- Props up the leaning board of a book stand from a grooved base, and is moved by hand from groove to groove.
- Datum: the prop's swing axis, 2.5 mm behind the board's rear face. The base's hinge pin is parallel to it, 86 mm further down the board.
- Two keepers hold the prop on the board. Each is 12 mm wide, centred 72.5 mm either side of the middle, with a 5.5 mm square opening.
- The grooves are 6 mm wide and 5.5 mm deep. A bar resting in the first lies 57.7 mm from the pin, and the lines from the pin to bar and swing axis must then make 88 degrees.
- The base is 75 mm wide. Folded, it lies against the board and reaches 74 mm above the datum; the prop must lie flat round it.
- Thrust: 27 N in all.
- Handled daily indoors; 10,000 needed yearly.

One bent wire can be pivot, legs and crossbar at once. The triangle gives the leg length: 86² + 57.7² - 2 x 86 x 57.7 x cos 88° = 102².

The wire is 5 mm bright drawn mild steel, which enters the 6 mm grooves and 5.5 mm keepers freely. The legs are 120 mm apart on centres, so the base folds between them with 20 mm to spare on each side. The crossbar then overhangs the base by 22.5 mm, and 13.5 N a side stresses it to 25 MPa, far below its yield of 355.

The tips point outward and end 81 mm from the middle, 2.5 mm past the keepers. The bends beside the keepers stop the prop sideways.

All four bends lie in one plane with one 7.5 mm centre-line radius, so a CNC wire bender makes the piece with one tool. The ends are chamfered 0.5 mm, and nickel plating stands up to handling.

The part in CadQuery (millimetres):

```python
"""Wire prop. A U of wire; its tips point outward along the Y axis, about which it swings."""

import cadquery as cq

WIRE_D, PROP_W, PROP_R, WIRE_CHAMFER = 5, 120, 7.5, 0.5
PROP_L = 102
PROP_TIP = 21

path = (
    cq.Workplane("XY")
    .moveTo(0, -PROP_W / 2 - PROP_TIP)
    .lineTo(0, -PROP_W / 2 - PROP_R)
    .tangentArcPoint((PROP_R, PROP_R))
    .lineTo(PROP_L - PROP_R, -PROP_W / 2)
    .tangentArcPoint((PROP_R, PROP_R))
    .lineTo(PROP_L, PROP_W / 2 - PROP_R)
    .tangentArcPoint((-PROP_R, PROP_R))
    .lineTo(PROP_R, PROP_W / 2)
    .tangentArcPoint((-PROP_R, PROP_R))
    .lineTo(0, PROP_W / 2 + PROP_TIP)
    .wire()
)

prop = (
    cq.Workplane("XZ", origin=(0, -PROP_W / 2 - PROP_TIP, 0))
    .circle(WIRE_D / 2)
    .sweep(path)
    .faces("%PLANE")
    .edges()
    .chamfer(WIRE_CHAMFER)
)

result = prop
```
